A circuit card, 100 mm high and 1.6 mm thick, stands upright in a satellite's electronics box. Near its front edge it must be fixed to the box's front wall, and pass up to 3 W of heat into it.

Heights count from the card's lower edge, depths from its front edge. The wall, 6 mm thick, has its inner face at depth 3 mm; slots may leave it whole only from height 19 to 53 mm. M3x12 screws come through it at heights 29.4 and 44.4 mm, 3 mm off the card's face. M3x6 screws come through the card at depth 8 mm, heights 16 and 88 mm.

There is room up to depth 16 mm, up to height 100.4 mm under the lid, and 12 mm off the card. Allow 250 g for the card: 37 N at 15 g. Nine a year.

Four threads in two directions and two flat faces: a piece of 10 x 6 mm bar in 6061-T6 gives all that once it is sawn to length and drilled in a jig.

The bar is 96 mm long, nearly the card's full height, so heat enters over its whole length. It ends 0.4 mm under the lid. Above the whole part of a slotted wall, 47 mm of bar take in 1.5 W. It runs down the 60 mm² section over 23 mm on average, which costs about 3.5 K.

A thickness of 6 mm puts the wall screws in the middle, 3 mm off the card, with 1.5 mm of metal on each side of the M3. All threads run right through. The wall screws hold over 6 mm, and the card screws over 4.4 mm. The two pairs lie at different heights and don't meet.

The part in build123d (millimetres):

```python
"""Card post. It lies on the card at z = 0, with +x up and +y toward the front wall; its origin is at height 52 and depth 8."""

from build123d import *

FLOOR_T = 8
PCB_T = 1.6
CARD_GROOVE = 3
BUS_SOCKET_H = 8.5
MOTHER_SPACER = 7
MOTHER_Z = FLOOR_T + MOTHER_SPACER
HEADER_DROP = 1.3
HEADER_GAP = 0.2
CARD_Z = MOTHER_Z + PCB_T + BUS_SOCKET_H + HEADER_GAP + HEADER_DROP
RAIL_W = 10
RAIL_T = 6
CARD_POST_L = 96
CARD_POST_AT = (CARD_GROOVE + RAIL_W / 2, 52)
POST_CARD_SCREWS = [-36, 36]
FRONT_SCREW_Z = [48, 63]  # two rows of screws between the rows of slots
UP = (Align.CENTER, Align.CENTER, Align.MIN)
DOWN = (Align.CENTER, Align.CENTER, Align.MAX)
POST_WALL_SCREWS = [z + FLOOR_T - CARD_Z - CARD_POST_AT[1] for z in FRONT_SCREW_Z]


def bar_holes(card_screws, wall_screws):
    """The M3 holes through the post: the place of each mouth, and its length."""
    return [(Pos(x, 0, RAIL_T), RAIL_T) for x in card_screws] + [(Plane((x, RAIL_W / 2, RAIL_T / 2), z_dir=(0, 1, 0)).location, RAIL_W) for x in wall_screws]


CARD_POST_HOLES = bar_holes(POST_CARD_SCREWS, POST_WALL_SCREWS)
long = CARD_POST_L
threads = CARD_POST_HOLES

with BuildPart() as bar:
    Box(long, RAIL_W, RAIL_T, align=UP)
    for place, depth in threads:
        with Locations(place):
            Cylinder(1.5, depth, align=DOWN, mode=Mode.SUBTRACT)

result = bar.part
```
